Where a robot's wrist pivots through ±120°, a braided lead about 5 mm thick winds on and off a 34 mm spool, and this part contains the outer turns and guards the lead from the steel around it; 150 are needed a year. It sits on a fixed hollow axle whose 76 mm flange is the datum: a 43 mm bore runs 16.5 mm down from there, six M3 screw heads, 5.5 mm across and 3 mm high, stand on a 67 mm circle, and a cover lies 16.5 mm above, its side wall 44 mm from the axis and the corner between them rounded by 10 mm. The spool, 36.4 mm over its guide, starts 3 mm above the flange, and the lead arrives from the elbow side and joins the outer turn at the top.

Turns of a moving lead rub on whatever holds them, so the cup is acetal, turned from tube. Its wall is 76 mm outside, level with the axle's flange, and 72 mm inside, which gives the spiral all the room there is. The rim stands 14.5 mm up, 2 mm under the cover and about 1 mm from its rounded corner.

The floor is 4.5 mm thick. Six pockets beneath, 6 mm wide and 3.3 mm deep, swallow the screw heads, so the turns lie on a smooth face. A gap of about 57° in the wall, just behind the top, lets the lead in along the curve. The cutter's round ends alone would leave the wall with four sharp upright edges of about 60°, and the lead slides over them as the spiral opens and closes, so they are rounded by 0.5 mm.

A spigot 0.09 mm larger than the axle's bore is pressed in and needs no screws. It runs 3 mm past the axle's end, so wires never touch a steel edge, and both mouths of its 39 mm bore are rounded by 1 mm. The spool turns in that bore with over a millimetre to spare.

The part in FreeCAD (millimetres):

```python
"""J5 cable cup: z = 0 is the face of the axle's flange, -y is the top and -x the elbow side."""

import math
import FreeCAD as App
import Part
from FreeCAD import Vector

LEAD = 0.5
PRESS = 0.09


def polar(r, degrees, x=0, y=0):
    return x + r * math.cos(math.radians(degrees)), y + r * math.sin(math.radians(degrees))


def ring(d, count):
    return tuple(polar(d / 2, (k + 0.5) * 360 / count) for k in range(count))


def groove(d, width, depth, start, sweep, z):
    """The room of a round-ended groove along an arc, its mouth at z."""
    end = start + sweep
    inner, outer = (d - width) / 2, (d + width) / 2

    def point(r, degrees):
        return Vector(*polar(r, degrees), z)

    start_tip = Vector(*polar(width / 2, start - 90, *polar(d / 2, start)), z)
    end_tip = Vector(*polar(width / 2, end + 90, *polar(d / 2, end)), z)
    edges = [
        Part.Arc(point(outer, start), point(outer, start + sweep / 2), point(outer, end)).toShape(),
        Part.Arc(point(outer, end), end_tip, point(inner, end)).toShape(),
        Part.Arc(point(inner, end), point(inner, start + sweep / 2), point(inner, start)).toShape(),
        Part.Arc(point(inner, start), start_tip, point(outer, start)).toShape(),
    ]
    return Part.Face(Part.Wire(edges)).extrude(Vector(0, 0, -depth))


BEARING_WIDTH = 7
FLOAT = 1  # end play of the ring that floats
STUB_WALL, STUB_GAP = 5, 1.5  # wall: of the cheek; gap: to the hub
STUB_BORE, STUB_OD, STUB_FLANGE = 43, 76, 3
STUB_HOLES, STUB_SCREW = ring(67, 6), 3

LINER_WALL, LINER_FIT, LINER_COLLAR, LINER_LIP_R = 2, PRESS, 4.5, 1  # fit: over the axle's bore
LINER_LIP = 3  # the lip stands beyond the axle's end
CUP_BORE, CUP_H, CUP_ENTRY = 72, 14.5, (-155, 51)  # the J5 liner is also the cup of the wrist lead's spiral; start and sweep of the gap in its wall
ENTRY_R = 0.5  # on the wall's upright edges at the gap, where the moving lead slides

shoulder = FLOAT - STUB_WALL - STUB_GAP
end = shoulder - FLOAT - BEARING_WIDTH
od, bore = STUB_BORE + LINER_FIT, STUB_BORE - 2 * LINER_WALL
lip = end - STUB_FLANGE - LINER_LIP

# half section, each corner (diameter, z)
outside = [(STUB_OD, CUP_H), (STUB_OD, 0), (od, 0), (od, lip + LEAD), (od - 2 * LEAD, lip)]
inside = [(CUP_BORE, CUP_H), (CUP_BORE, LINER_COLLAR), (bore, LINER_COLLAR), (bore, lip)]
contour = [Vector(d / 2, 0, z) for d, z in outside + inside[::-1]]
section = Part.Face(Part.makePolygon(contour + contour[:1]))
piece = section.revolve(Vector(0, 0, 0), Vector(0, 0, 1), 360)

# both ends of the bore are rounded
bore_edges = [e for e in piece.Edges if isinstance(e.Curve, Part.Circle) and abs(e.Curve.Radius - bore / 2) < 1e-4]
piece = piece.makeFillet(LINER_LIP_R, bore_edges)

# screw head pockets
rooms = [Part.makeCylinder(STUB_SCREW, STUB_SCREW + 0.3, Vector(x, y, 0)) for x, y in STUB_HOLES]
# entry
rooms.append(groove(CUP_BORE + 2, 4, CUP_H - LINER_COLLAR, *CUP_ENTRY, CUP_H))
for room in rooms:
    piece = piece.cut(room)
piece = piece.removeSplitter()

# the gap lies wholly at -x, the seams of the turned faces at +x
gap_edges = [
    e for e in piece.Edges
    if len(e.Vertexes) == 2
    and e.BoundBox.XLength < 1e-3 and e.BoundBox.YLength < 1e-3
    and e.CenterOfMass.x < 0 and e.CenterOfMass.z > LINER_COLLAR
]
result = piece.makeFillet(ENTRY_R, gap_edges)
Part.show(result)
```
